In a hand-operated toggle clamp, a lever pushes and pulls a strut through this pin. The strut's end is an eye that swings on the pin each time the lever is thrown.

- The lever's two side plates have inner faces 24 mm apart. Each has a 4.3 mm hole on the pin's axis for an M4 screw.
- The eye is 7 mm wide with a 6.0 mm bore and sits midway between the plates. Two rings with 6.0 mm bores keep it there.
- The strut's force reaches 1.2 kN when someone pulls the lever hard.
- The pin must not turn in the plates, and the eye must swing freely.
- The clamp lives outdoors, among gel and grinding dust.
- Demand is 120 a year.

Bending rules this pin. With 600 N at each end and the load spread over the 7 mm eye, the moment in the middle is 600 × (12 − 1.75) = 6.2 N m. The eye limits the diameter to just under 6 mm, and the screws need a thread in each end.

I make it 5.92 mm across, for 0.08 mm of running clearance, and tap it M4 right through. The section modulus is then about 16 mm³ and the stress some 380 MPa. Soft 303 stainless would yield at that, so the pin is 420, hardened. The hard surface also resists grit under the swinging eye.

It is 24 mm long with square ends. The M4 screws pull the plates hard against them, and that grip keeps the pin from turning. A 0.2 mm chamfer at each end leads it into the eye and the rings.

The pin is turned slightly over size and tapped while soft. It is then hardened, and ground last so that distortion comes off.

The part in OpenSCAD (millimetres):

```openscad
// Crank pin.

$fn = 96;

PIN_EDGE = 0.2;
SLIP = 0.08;  // a running fit, taken off the pin
PLATE_T = 2;
PLATE_GAP = 0.75;
LEVER_IN = 9.25 + PLATE_T + PLATE_GAP;  // inner faces of the lever's pair of plates
TIE_D = 6;

outside = TIE_D - SLIP;
inside = 4;
length = 2 * LEVER_IN;

module pin(outside, inside, length, edge) {
    rotate_extrude()
        polygon([
            [inside / 2, 0],
            [outside / 2 - edge, 0],
            [outside / 2, edge],
            [outside / 2, length - edge],
            [outside / 2 - edge, length],
            [inside / 2, length]
        ]);
}

pin(outside, inside, length, PIN_EDGE);
```
